A toy drone's camera needs a holder that lets a fingertip tilt the lens from level to 80° down and leaves it there; 50,000 a year, used dry. Taking the tilt axis as datum, the case, which parts at the height of that axis, has cheeks 14.6 mm apart with 3.35 mm bearing holes whose ends are 17.6 mm apart, a free radius of 5.25 mm behind the axis, a stop lip 3.8 mm ahead and 4.97 mm above it, and below it a rear wall, 5.4 mm back at axis height and leaning 13.5° forward toward its foot, as the other stop. The lens is 5.5 mm across and 2.6 long on a 7 x 7 x 4.5 mm sensor block with a 4.5 mm wide ribbon leaving straight back, and an O-ring 3 x 1 mm is available for each side.

Holding by friction needs no extra pieces beyond the O-rings. The body is 13 mm wide, which leaves 0.8 mm at each cheek, so a 1 mm ring is squeezed by a fifth. The trunnions are 3.1 mm across, to stretch the rings slightly and turn freely in the holes.

The back is round, at 5 mm radius, to clear the case. The front half has flat sides: the upper one meets the lip at level, and the lower one meets the leaning wall at full tilt. The stops therefore cost nothing.

The lens sits in a 5.65 mm hole and ends flush with a 7.6 mm bezel, which protects its rim. The sensor goes in from the open back and is glued there, as the lens has 0.15 mm of play in its hole. A slot 5.2 mm wide in the lower rear wall lets the ribbon keep running backward as the lens tips.

I mould it in white ABS, parted through the trunnions.

The part in FreeCAD (millimetres):

```python
"""Lens swivel. The tilt axis is x; the lens looks along +z, and +y is up when it is level."""

import math
import FreeCAD as App
import Part
from FreeCAD import Vector

PIN_DRAFT = 0.6  # on the sides of the front half
SLIP = 0.15  # play of a tube, boss or bought part in its moulded seat
SWIVEL_HALF = 6.5
SWIVEL_RADIUS = 5
SWIVEL_FACE = 4.5
BEZEL, TRUNNION = (7.6, 1.4), (3.1, 2.3)
LENS_D = 5.5
SENSOR = (7, 4.5)


def tan(degrees):
    return math.tan(math.radians(degrees))


def pad(x, y, z0, z1, draft):
    """A rectangle from -x to x and -y to y, drawn from z0 to z1 with draft."""
    height = abs(z1 - z0)
    inset = height * tan(draft)
    body = Part.makeWedge(-x, 0, -y, -y + inset, -x + inset, x, height, y, y - inset, x - inset)
    body.rotate(Vector(0, 0, 0), Vector(1, 0, 0), 90 if z1 > z0 else -90)
    body.translate(Vector(0, 0, z0))
    return body


def x_cylinder(radius, length):
    return Part.makeCylinder(radius, length, Vector(-length / 2, 0, 0), Vector(1, 0, 0))


def swivel_pocket():
    """The lens looks along +z here."""
    floor = SWIVEL_FACE - 1.2
    return pad(SWIVEL_HALF - 1.3, SENSOR[0] / 2 + 0.2, -SWIVEL_RADIUS - 1, floor, 1)


swivel = x_cylinder(SWIVEL_RADIUS, 2 * SWIVEL_HALF)
swivel = swivel.common(pad(SWIVEL_HALF, 6, 0, -6, 1))
front = pad(SWIVEL_HALF, SWIVEL_RADIUS, 0, SWIVEL_FACE, PIN_DRAFT)
bezel = Part.makeCone(BEZEL[0] / 2, BEZEL[0] / 2 - BEZEL[1] * tan(3), BEZEL[1], Vector(0, 0, SWIVEL_FACE))
trunnions = x_cylinder(TRUNNION[0] / 2, 2 * (SWIVEL_HALF + TRUNNION[1]) - 0.2)
swivel = swivel.fuse(front).fuse(bezel).fuse(trunnions).removeSplitter()

swivel = swivel.cut(swivel_pocket())
swivel = swivel.cut(Part.makeBox(5.2, 6, 6, Vector(-2.6, -6, -6)))  # with a way for the ribbon
swivel = swivel.cut(pad(SWIVEL_HALF - 1.25, 6, -SWIVEL_RADIUS - 1, -1.6, 1))  # open at the back
swivel = swivel.cut(Part.makeCylinder((LENS_D + SLIP) / 2, 20, Vector(0, 0, -10)))

result = swivel.removeSplitter()
Part.show(result)
```
